This piece joins a toy robot's head to its body and lets the head turn and nod. Heights are in mm from the centre of the ball joint.

Requirements:
- Below: a ball of 10.4, held between a metal seat with a 9.1 mouth above it and a soft cup beneath. It slides on both, thousands of times, without grease.
- Above: the head's two plastic halves close on the post from front and back. Their shelf is 1.7 thick, centred at 9.4, with a square hole of 4.65 that stands on its corner at the seam. Below the shelf, the post passes a 7.5 round hole.
- Free room above the shelf: 12 across and 4 high.
- The head weighs about 43 g, centred 31 above the ball. Turning it takes about 90 N mm, which the post must pass on without slipping in the head.
- 100,000 a year.

Dry sliding on metal and rubber calls for acetal, injection moulded in one piece.

The 7.4 mm post fits the head's hole. A 4.6 mm square neck fills the shelf's hole and stops the post turning in the head. At 90 N mm it sees about 90 / (0.208 x 4.6³) = 4.4 N/mm², so it has ample strength. A 7.4 mm head above the shelf and the post's shoulder below it leave about 0.1 to each face. The halves trap it, and no screw or glue is needed.

A solid 10.4 mm ball would sink as it cools and lose its roundness. A blind 4 mm hole, 11.9 deep from below, leaves walls of about 3.3 in the ball and 1.9 in the post. It ends under the square neck, which stays solid. Left plain, the hole's rim would be a sharp edge of about 67°, which would scrape the soft cup each time the head nods. A 0.3 mm chamfer blunts it to about 124°. The mould parts along the axis, with a slide for the hole and its chamfer.

CAD program (CadQuery, mm):

```python
"""Neck post."""

import math
import cadquery as cq

head_z = 92
neck_z = 60.8
mould_draft = 1
snug = 0.05  # least play above and below the head's shelf
lead_in = 0.3
neck_ball_d = 10.4
neck_d = 7.4
shelf_z = -21.8
shelf_t = 1.7
neck_key = 4.6
neck_core_d = 4


def tan(angle):
    return math.tan(math.radians(angle))


def pin(start, way, d, length, taper=mould_draft):
    """A round pin or hole, d across at start, that narrows on its way."""
    return cq.Solid.makeCone(d / 2, d / 2 - length * tan(taper), length, cq.Vector(*start), cq.Vector(*way))


def turned(*points):
    """A body of revolution about Z through (radius, height) points."""
    return cq.Workplane("XZ").polyline(points).close().revolve(360, (0, 0, 0), (0, 1, 0))


def neck_core():
    """The blind hole that keeps the ball's wall thin, and the chamfer on its rim that spares the soft cup."""
    rim = -math.sqrt((neck_ball_d / 2) ** 2 - (neck_core_d / 2) ** 2)
    hole = pin((0, 0, -neck_ball_d / 2), (0, 0, 1), neck_core_d, neck_ball_d / 2 + head_z + shelf_z - neck_z - 2.2)
    chamfer = pin((0, 0, rim + lead_in - 1), (0, 0, 1), neck_core_d + 2 * tan(60), 1.5, 60)  # starts 1 below the chamfer's inner end
    return cq.Workplane(obj=hole).union(cq.Workplane(obj=chamfer))


def make_neck_post():
    """About Z, from the centre of its ball."""
    shelf, r = head_z + shelf_z - neck_z, neck_d / 2
    under, over = shelf - shelf_t / 2 - snug, shelf + shelf_t / 2 + snug
    # square key and head
    key = cq.Workplane("XY").box(neck_key, neck_key, shelf_t + 1).rotate((0, 0, 0), (0, 0, 1), 45).translate((0, 0, shelf))
    head = turned((0, over), (r, over + 0.05), (r, over + 1), (r - lead_in, over + 1.3), (0, over + 1.4))
    return (
        cq.Workplane("XY")
        .sphere(neck_ball_d / 2)
        .union(turned((0, 0), (r, 0), (r, under - 0.05), (0, under)))
        .union(key)
        .union(head)
        .cut(neck_core())
    )


result = make_neck_post()
```
